Each rotor of the drone has two folding blades, and each blade turns on a steel stud that stands up from the motor. Design the bar that closes the two studs at their free ends. Datum: the rotor axis, on the face where the bar lands.

- Studs: 9.95 mm shanks, 37 mm either side of the axis, with M8 ends for lock nuts.
- Blade roots: 34 mm across and 14 mm thick, under 1.5 mm washers on which the bar lies.
- At 2,500 rpm each blade pulls outward with 4.6 kN. The bar takes about half and keeps the studs from bending apart.
- It also stops each blade when it has folded about 114° forward or back. The stop meets the blade's edge 34 mm out from its stud, where the blade is about 32 mm wide and its edges lie 8 to 9 mm below the bar.
- A fixed tube or cap, at most 32 mm across, passes through the middle and must not touch.

Rain and spray mist. Eight a drone, 240,000 a year.

Half of 4.6 kN is 2.3 kN of tension between the studs, so the bar must fit them closely. Both holes are reamed to 10 mm, which leaves 0.05 mm of play on the shanks.

The bar is 6 mm thick. Beside a stud hole about 120 mm² remains, which gives 19 MPa. Around the middle it swells into a ring with a 36 mm hole, 2 mm clear of the fixed tube all round. The tension has to go round that hole and bends the ring, which makes it the weakest place, so a raised collar thickens it by 3 mm.

Two lugs hang 11 mm below the bar, 20 mm to each side of the axis, and the folding blades come to rest against them. The ring and lugs make this a shape for die casting in A380, with draft on every side. Only the holes are machined, and the bar is then tumbled, and painted with the holes masked.

The model, in CadQuery:

```python
"""Blade clamp."""

import cadquery as cq

SIDES = (1, -1)
PIN_D = 10
STUD_R = 37
CLAMP_T = 6
ADAPTER_D = 32


def blade_clamp_casting():
    end = STUD_R + 15
    profile = (
        cq.Sketch()
        .polygon([(end, -13), (end, 13), (24, 17), (0, 37), (-24, 17), (-end, 13), (-end, -13), (-24, -17), (0, -37), (24, -17), (end, -13)])
        .vertices(cq.selectors.BoxSelector((-25, -18, -1), (25, 18, 1)))
        .fillet(10)
        .reset()
        .vertices("<Y or >Y")
        .fillet(29)
        .reset()
        .vertices("<X or >X")
        .fillet(12)
        .reset()
    )
    stops = (
        cq.Sketch()
        .push([(0, side * 23) for side in SIDES])
        .rect(18, 6)
        .reset()
        .vertices()
        .fillet(2)
        .reset()
    )

    clamp = cq.Workplane("XY").placeSketch(profile).extrude(CLAMP_T, taper=4)
    clamp = clamp.union(cq.Workplane("XY", origin=(0, 0, CLAMP_T)).circle(50 / 2).extrude(3, taper=35))
    clamp = clamp.cut(cq.Workplane("XY").circle((ADAPTER_D + 4) / 2).extrude(CLAMP_T + 3, taper=-3))
    return clamp.union(cq.Workplane("XY").placeSketch(stops).extrude(-11, taper=2))  # stops the folding blades


def blade_clamp_holes():
    """Reamed, so that the clamp ties the two studs together against the pull of the blades."""
    return [(side * STUD_R, 0) for side in SIDES]


blank = blade_clamp_casting()
holes = blade_clamp_holes()

result = blank.faces(">Z").workplane(origin=(0, 0, 0)).pushPoints(holes).hole(PIN_D)
```
